Each of a robot's six axes has a sprung pin that drops into a notch to mark zero, and this piece guides the pin; that makes 2,400 a year. It seats on a flat face at the bottom of a recess as narrow as 24 mm, over an M10 thread through a wall 10 to 15 mm thick. The pin is 3.96 mm in diameter with a 7 mm head, moves 3 mm and is held from below by a small clip; its spring is 6.5 mm outside and 14 mm long when fitted, and the head's top stands 21 mm above the seat. A measuring probe with a 12 mm bore is pushed over the top. Dust and oily hands are normal.

Everything lies on one axis, so the piece is turned from C45 bar and nickel-plated 5 µm against rust.

An M10 stem 10 mm long fills the thinnest wall without standing out of it. A 3 mm undercut lets the 18 mm collar seat flat, except at axis 4. There the recess's corner, 7 mm in radius, begins 5 mm from the thread's axis and lifts the collar's edge by up to 0.9 mm; the designer of the wrist's fork, which has that recess, is asked to mill it 5 mm further in before the piece is fitted. The corner then begins 10 mm from the axis, 1 mm clear of the collar. Two flats, 15 mm apart, take a tubular spanner down in the well, 21 mm outside and with a 15 mm slot across its end. An open-ended spanner doesn't get down there, and a 15 mm socket, 17.3 mm across its corners, doesn't go over the collar. Above the collar, a nose 10 mm long carries the probe. At 12 mm it would have no play in the probe's 12 mm bore, and the nickel adds 0.01 mm to it. So it is turned to 11.95 mm, which leaves 0.04 mm of play once it is plated.

The pin runs in a 4 mm reamed bore. It is 14 mm long, 3.5 times the diameter, so the pin can't lean much and the zero repeats. Above it a 7.5 mm room, 18 mm deep, takes spring and head. The head's top stays 1 mm below the rim, where nothing knocks it. But left open, the room would take in dust, which can jam a pin that has only 0.04 mm of play. So each piece comes with a push-on cap of soft plastic, which covers the nose whenever the probe is off. It is 11.5 mm inside, so that it stretches over the nose and grips it however the arm turns, and it has a tab to pull it off by, as fingers hardly reach round it down in the well. The room leaves a 2.2 mm wall in the nose.

The part in build123d (millimetres), without its cap:

```python
"""Gauge cartridge."""

import math
from typing import NamedTuple
from build123d import *

class Seat(NamedTuple):
    """A round machined face or bore that stands on its floor. `clear` is the diameter that a casting already leaves open, and the cut ignores it; a `fit` is H7, with a lead-in."""
    floor: Plane
    d: float
    depth: float
    clear: float = 0
    fit: bool = False


class Flat(NamedTuple):
    """A pad that is faced down to its floor, or a pocket with round corners."""
    floor: Plane
    w: float
    h: float
    depth: float
    corner: float = 0


class Notch(NamedTuple):
    """A right-angled V across a face, along its x."""
    face: Plane
    length: float


class Holes(NamedTuple):
    """Holes that go in at a face: drilled, "tap"ped, "ream"ed or "spot"-faced. `sink` is a counterbore's diameter and depth, `fine` a fine thread's pitch."""
    face: Plane
    spots: list
    d: float
    depth: float
    kind: str = "drill"
    sink: tuple = ()
    fine: float = 0

    @property
    def pitch(self):
        return self.fine or PITCH[self.d]


class Round(NamedTuple):
    """A turned piece along Z from `start`: steps (diameter, end) outside and inside, and grooves (diameter, start, width)."""
    start: float
    outside: list
    inside: list = []
    grooves: list = []


def facing(way, x=0.0, y=0.0, z=0.0, turn=0.0):
    """The plane through a point that looks along "+X", "-Y" and so on."""
    normal = Vector(*(float(way[0] + "1") * (way[1] == axis) for axis in "XYZ"))
    return Plane(Plane((x, y, z), (0, 1, 0) if way[1] == "X" else (1, 0, 0), normal).location * Rot(Z=turn))


DRAFT = 1.5
LEAD_IN = 0.5
PITCH = {3: 0.5, 4: 0.7, 5: 0.8, 6: 1, 8: 1.25, 10: 1.5, 12: 1.75, 16: 2}
NOTCH_DEPTH = 2
# Nickel makes the nose 11.96, which slides into the probe's 12 mm bore. A soft cap, 11.5 inside, keeps dust out while the probe is off
GAUGE = Round(-10, [(10, 0), (18, 12), (11.95, 22)], [], [(7.6, -3, 3)])
GAUGE_FLATS = [Flat(facing(way, side * 7.5, 0, 6), 20, 14, 1.5) for way, side in (("+X", 1), ("-X", -1))]
GAUGE_BORE = Holes(facing("-Z", z=GAUGE.start), [(0, 0)], 4, 14, "ream")
GAUGE_ROOM = Holes(facing("+Z", z=GAUGE.outside[-1][1]), [(0, 0)], 7.5, 18, "spot")


def spun(points, at=Plane.XY):
    """A solid of revolution about a plane's z, from (radius, z) points."""
    return Solid.revolve(Face(Wire.make_polygon([at.from_local_coords((r, 0, z)) for r, z in points])), 360, Axis(at.origin, at.z_dir))


def rod(rows, at=Plane.XY):
    """A full solid of revolution through (radius, z) rows."""
    return spun([(0, rows[0][1])] * (rows[0][0] > 0) + list(rows) + [(0, rows[-1][1])] * (rows[-1][0] > 0), at)


def frame(w, h, r):
    with BuildSketch() as sketch:
        RectangleRounded(w, h, r)
    return sketch.wire()


def pad(top, w, h, height, r=12, draft=DRAFT):
    """A rounded block that widens from its top face down."""
    grow = height * math.tan(math.radians(draft))
    if not draft:
        return Solid.extrude(Face(frame(w, h, r)), (0, 0, -height)).moved(top.location)
    return Solid.extrude_taper(Face(frame(w + 2 * grow, h + 2 * grow, r + grow)), (0, 0, height), draft).moved(top.offset(-height).location)


def hole_rows(holes):
    """The (radius, z) rows of one hole; a tapped one is drilled three pitches deeper than its thread."""
    r, depth = holes.d / 2, holes.depth
    rows = [(r, -depth), (r, 0)]
    if holes.kind == "tap":
        rows = [(r - holes.pitch / 2, -depth - 3 * holes.pitch), (r - holes.pitch / 2, -depth)] + rows
    if holes.kind == "ream":
        rows = [(r - 0.1, -depth - 1), (r - 0.1, -depth)] + rows
    if holes.sink:
        rows = rows[:-1] + [(r, -holes.sink[1]), (holes.sink[0] / 2, -holes.sink[1]), (holes.sink[0] / 2, 0)]
    return rows


def machine(*features):
    """Cuts seats, flats, notches and holes from the part that is being built."""
    cuts = []
    for f in features:
        if isinstance(f, Seat):
            mouth = [(f.d / 2, f.depth - LEAD_IN), (f.d / 2 + LEAD_IN, f.depth)] if f.fit else [(f.d / 2, f.depth)]
            cuts.append(rod([(f.d / 2, 0), *mouth], f.floor))
        elif isinstance(f, Notch):
            vee = Face(Wire.make_polygon([(-f.length / 2, y, abs(y) - NOTCH_DEPTH) for y in (-NOTCH_DEPTH - 1, 0, NOTCH_DEPTH + 1)]))
            cuts.append(f.face * Solid.extrude(vee, (f.length, 0, 0)))
        elif isinstance(f, Flat) and f.corner:
            cuts.append(pad(f.floor.offset(f.depth), f.w, f.h, f.depth, f.corner, 0))
        elif isinstance(f, Flat):
            cuts.append(Solid.make_box(f.w, f.h, f.depth, Plane(f.floor.location * Pos(-f.w / 2, -f.h / 2))))
        else:
            cuts += [rod(hole_rows(f), Plane(f.face.location * Pos(*spot))) for spot in f.spots]
    add(cuts, mode=Mode.SUBTRACT)


def stepped(start, steps, way):
    """The (radius, z) line of turned steps, outside (way 1) or inside (-1), with a lead-in on each edge that stands out."""
    line, z = [], start
    for k, (d, end) in enumerate(steps):
        r = d / 2
        rises = [max(0, way * (r - steps[j][0] / 2)) if 0 <= j < len(steps) else LEAD_IN for j in (k - 1, k + 1)]
        lead = [rise if rise < 1.8 * LEAD_IN else LEAD_IN for rise in rises]
        line += [(r - way * lead[0], z), (r, z + lead[0]), (r, end - lead[1]), (r - way * lead[1], end)]
        z = end
    return [p for k, p in enumerate(line) if k == 0 or math.dist(p, line[k - 1]) > 1e-6]


def turn(piece):
    """Adds a turned shape to the part that is being built."""
    end = piece.outside[-1][1]
    inside = stepped(piece.start, piece.inside, -1) if piece.inside else [(0, piece.start), (0, end)]
    add(spun(stepped(piece.start, piece.outside, 1) + inside[::-1]))
    for d, z, w in piece.grooves:
        top = next(step for step, to in piece.outside if to >= z + w) / 2
        add(spun([(d / 2, z), (top, z), (top, z + w), (d / 2, z + w)]), mode=Mode.SUBTRACT)


with BuildPart() as gauge:
    turn(GAUGE)
    machine(*GAUGE_FLATS, GAUGE_ROOM, GAUGE_BORE)

result = gauge.part
```
